Inside each fork of a pallet stacker, two upright members carry the load back to the carriage; this is one of them. Heights are from the floor, and y = 0 is the front face of the carriage's heel plate, 12.7 mm thick, which has a slot for this part from height 85 to 300. The pallet stops at y = 36 and rests at height 85. From y = 260 forward a 6.35 mm skin covers the part and forms that surface; behind it there is none. Up to y = 260 a second plate, 12.7 mm thick, lies against its side and shares the load. A fork carries 6.9 kN, centred at y = 636. At least 20 mm must stay clear above the floor. 480 are needed a year.

The critical place is the corner between blade and shank. Cutting both from one 15.88 mm plate of S355 keeps weld seams out of it, and a laser does this without tooling. The inner corner is a 30 mm cove. Its shank edge stands 6 mm ahead of the heel plate, so the cove ends at y = 36, just where the pallet stops, and the welds lie behind the stressed edge.

The shank is 63 mm deep. This rib's share there, beside its 12.7 mm neighbour, is about 1.26 kN·m, or 120 MPa. It passes through the heel plate's slot and runs up behind it to height 330.

The blade's underside is at 25 mm. Its top is at 85 mm up to y = 260, then steps down by the skin's thickness. Just ahead of that step the rib alone would see 169 MPa, even without help from the skin. The blade ends at y = 950, with its underside rising over the last 120 mm.

The model, in OpenSCAD:

```openscad
// Fork rib.

$fn = 96;

T6 = 6.35;
T13 = 12.7;
T16 = 15.88;
fork_top = 85;
fork_bottom = 25;
fork_under = fork_top - T6;
rib_heel = -57;
rib_end = 950;
rib_top = 330;
// the heel's inside is a cut cove that stands ahead of every weld
heel_round = 10;
heel_cove = 30;
heel_proud = 6;
shank_top = 200;
heel_slot_top = 300;
doubler_end = 260;
lead_y = -26;

// Points of a quarter-circle arc or any other, from angle a to angle b.
function arc(center, r, a, b) =
    let (steps = ceil($fn * abs(b - a) / 360))
    [for (i = [0:steps])
        let (t = a + (b - a) * i / steps)
        center + r * [cos(t), sin(t)]];

// Blade and shank in one plate; the shank passes through a slot of the heel plate.
module heel(blade, thickness) {
    rotate([90, 0, 90])
        linear_extrude(height = thickness, center = true)
            polygon(concat(
                arc([rib_heel + heel_round, fork_bottom + heel_round], heel_round, 180, 270),
                blade,
                [[doubler_end, fork_top]],
                arc([heel_proud + heel_cove, fork_top + heel_cove], heel_cove, 270, 180),
                [
                    [heel_proud, shank_top],
                    [0, heel_slot_top],
                    [-T13, heel_slot_top],
                    [-T13, rib_top],
                    [lead_y - 12, rib_top],
                    [rib_heel, shank_top + 30]
                ]
            ));
}

heel([
    [rib_end - 120, fork_bottom],
    [rib_end, fork_bottom + 25],
    [rib_end, fork_under],
    [doubler_end, fork_under]
], T16);
```
